A clamp locks the handwheel that sets our cutting press's height. It rides up and down with the handwheel but must not turn. An upright rod, 115 mm from the wheel's axis, keeps it from turning.

Heights count down from the top of the clamp's tail, near the middle setting with the press open:
- Tail: 12 mm thick, with an M12 thread right through.
- Lug on the iron frame: from 92 to 120 mm, with a 12.5 mm hole in which the rod slides.
- Swinging arm: its top is at 234 mm, and it moves with the clamp.

From there the clamp travels up to 30 mm up and 50 mm down. The rod must fill the lug throughout.

Worst load: someone pulls the locked wheel with 200 N at its 138 mm radius. That puts 200 x 138 / 115 = 240 N sideways on the rod at the lug. Dry, dusty room; 200 a year.

Bending decides the material. At the highest setting the lug's top is 122 mm below the top of the tail. With 12 mm of tail and an 11 mm lock nut under it, 99 mm of rod stand free. The pull of 240 N bends the thread's root there with 240 x 99 = 24 N m, or about 250 MPa. Mild steel would yield, so I use 42CrMo4 bright bar, which is sold quenched and tempered.

A plain 12 mm bar suits both the M12 thread and the 12.5 mm hole. The half millimetre leaves room for paint and lets the clamp turn by only 0.25 degrees. The thread is 28 mm long, enough for tail and nut.

The rod needs 150 mm to fill the lug at the highest setting. At 220 mm it still stands 70 mm out below, and ends 14 mm above the arm. Both ends have 1.3 mm chamfers, which start the thread and lead the rod into the lug.

The model, in CadQuery:

```python
"""Guide rod. Z counts up from its lower end; its top, at 220, is level with the top of the clamp's tail."""

import cadquery as cq

THREAD_RELIEF = {8: (2.5, 1), 12: (3, 1.3), 14: (4, 1.5), 16: (4, 1.5), 44: (14, 4.2), 84: (4, 1.5)}  # its width, and its depth, which is also that of the thread's chamfer
GUIDE_D = 12
GUIDE_L = 220

result = (
    cq.Workplane("XY")
    .circle(GUIDE_D / 2)
    .extrude(GUIDE_L)  # M12 on top
    .edges("%CIRCLE")
    .chamfer(THREAD_RELIEF[GUIDE_D][1])
)
```
